- Four per actuator, 12,000 a year. Each clamps a belt case to the body and carries a quarter of a rear clevis's load.
- Datum: the case's inner floor, with a 6.6 mm hole. The body's M6 thread begins 5.5 mm below it and is 16.5 deep.
- The cover's outer face is 26.5 above the floor, with a 12.4 mm hole. The clevis must rest on the bolts and not on the cover.
- Clevis screws: M8, entering 9 mm.
- From 1.3 to 16.3 above the floor, a running belt passes 5.8 mm from the bolt's axis.
- The bolt is tightened before the cover goes on.
- Load: 835 N along the axis, either way. Dry, dusty air.

Twelve thousand a year justify cold heading: the stud is extruded, the head upset and the M6 thread rolled. The bolt is then faced to length from its shoulder, tapped, hardened to class 8.8 and blackened.

The 20 mm stud reaches 14.5 mm into the body. It is the weakest section: 835 / 20.1 = 42 MPa.

The shank is 9.5 mm, so it bears on the floor around the 6.6 hole and clears the belt by 1 mm. Above the belt it widens to a 12 mm head, which leaves 2 mm of wall round the M8 thread and passes the cover's hole. Flats 11 mm across, on the top 5 mm, take the spanner and leave 1.5 mm of wall there.

From shoulder to end it measures 26.8 mm. It stands 0.3 mm proud of the cover, so the clevis load goes straight into the bolts.

The part in CadQuery (millimetres):

```python
"""Sleeve bolt. Each takes 835 N of the full thrust, 42 MPa in its stud; its shank clears the belt by 1."""

import math
import cadquery as cq

CASE_T = 22
COVER_T = 10
PITCH = {2: 0.4, 2.5: 0.45, 3: 0.5, 4: 0.7, 5: 0.8, 6: 1, 8: 1.25, 16: 2}
TAP_DRILL = {2: 1.6, 2.5: 2.05, 3: 2.5, 4: 3.3, 5: 4.2, 6: 5, 8: 6.8, 16: 14}
DRILL_POINT = 140
CASE_FLOOR = 5.5
SLEEVE_M = 6
SLEEVE_STUD = 20
SLEEVE_D = 9.5
SLEEVE_PROUD = 0.3
SLEEVE_HEAD_D, SLEEVE_HEAD_L, SLEEVE_AF, SLEEVE_FLATS_L = 12, 8.5, 11, 5
SLEEVE_L = CASE_T - CASE_FLOOR + COVER_T + SLEEVE_PROUD
CLEVIS_M = 8
CLEVIS_THREAD = 9


def turned(points):
    """A half section's points (radius, z), revolved about Z."""
    return cq.Workplane("XZ").polyline(points).close().revolve(360, (0, 0, 0), (0, 1, 0))


def point_of(drill):
    return drill / 2 / math.tan(math.radians(DRILL_POINT / 2))


def tapped(m, deep):
    """A hole toward -z, finished to m over its depth, that ends in the drill's point."""
    drill, drilled = TAP_DRILL[m], deep + 3 * PITCH[m]
    return turned([(0, 0), (m / 2, 0), (m / 2, -deep), (drill / 2, -deep),
                   (drill / 2, -drilled), (0, -drilled - point_of(drill))])


SLEEVE_NECK = SLEEVE_L - SLEEVE_HEAD_L
SLEEVE_BOLT = [
    (0, -SLEEVE_STUD),
    (SLEEVE_M / 2 - 0.7, -SLEEVE_STUD),
    (SLEEVE_M / 2, -SLEEVE_STUD + 0.7),
    (SLEEVE_M / 2, -0.25),
    (SLEEVE_M / 2 + 0.25, 0),
    (SLEEVE_D / 2, 0),
    (SLEEVE_D / 2, SLEEVE_NECK - (SLEEVE_HEAD_D - SLEEVE_D) / 2),
    (SLEEVE_HEAD_D / 2, SLEEVE_NECK),
    (SLEEVE_HEAD_D / 2, SLEEVE_L - 0.4),
    (SLEEVE_HEAD_D / 2 - 0.4, SLEEVE_L),
    (0, SLEEVE_L),
]

sleeve_flats = (
    cq.Workplane("XY", origin=(0, 0, SLEEVE_L))
    .circle(SLEEVE_HEAD_D)
    .polygon(6, SLEEVE_AF / math.cos(math.pi / 6))
    .extrude(-SLEEVE_FLATS_L)
)

result = (
    turned(SLEEVE_BOLT)
    .cut(sleeve_flats)
    .cut(tapped(CLEVIS_M, CLEVIS_THREAD).translate((0, 0, SLEEVE_L)))
)
```
